This layer parts a bare steel ring core from the enamelled wire wound tightly over it in a current transformer, and must keep the core's sharp edges from cutting the enamel. Taking the core's centre as datum, the core is an oval 113.6 x 84.6 mm outside and 101 x 72 mm inside, 28 mm wide; the 1.4 mm wire goes on in two layers in the eye under 0.3 mm of outer wrap, everything must stay outside a tunnel that reaches 31.8 mm above the centre, and the wire's ends leave at the top. The coil runs at about 65 °C, and 30,000 cores a year are covered.

The eye leaves 36 - 31.8 - 2.8 - 0.3 = 1.1 mm for this layer, so I use 0.8 mm all round. It is cloth under polyester tape. The cloth pads the edges, and the outside rounds off at R0.8, so the wire bends over a curve instead of a steel corner.

A ring taping machine laps it through the eye, because a closed core cannot take a slipped-on sleeve. No steel is left bare on any side. The last turn laps about 9 mm over the first at the bottom, opposite the wire's ends, so the extra thickness stays away from the place where the leads come out.

CAD program (build123d, mm):

```python
"""Core tape. The origin is the core's centre; the ring lies flat, its axis along Z, and its top is at +Y."""

from build123d import *

EYE, CORE_BUILD, CORE_W = (101, 72), 6.3, 28
TAPE = 0.8
TAPE_LAP, LAP_ANGLE = (12, 0.05, 10), 5  # the last turn laps 9 mm over the first, opposite the leads


def coil_ring(inside, outside, side, radius=0):
    """The core's ring with a build-up in its eye, round its rim and on each side."""
    with BuildPart() as ring:
        with BuildSketch():
            SlotOverall(*(size + 2 * (CORE_BUILD + outside) for size in EYE))
            SlotOverall(*(size - 2 * inside for size in EYE), mode=Mode.SUBTRACT)
        extrude(amount=CORE_W / 2 + side, both=True)
        if radius:
            fillet(ring.faces().filter_by(Plane.XY).edges(), radius)
    return ring.part


def taped_ring():
    return coil_ring(TAPE, TAPE, TAPE, TAPE)


def make_core():
    return coil_ring(0, 0, 0)


with BuildPart() as tape:
    add(taped_ring())
    add(make_core(), mode=Mode.SUBTRACT)
    with Locations(Location((0, -EYE[1] / 2 - CORE_BUILD - TAPE / 2), (0, 0, LAP_ANGLE))):
        Box(*TAPE_LAP, mode=Mode.SUBTRACT)

result = tape.part
```
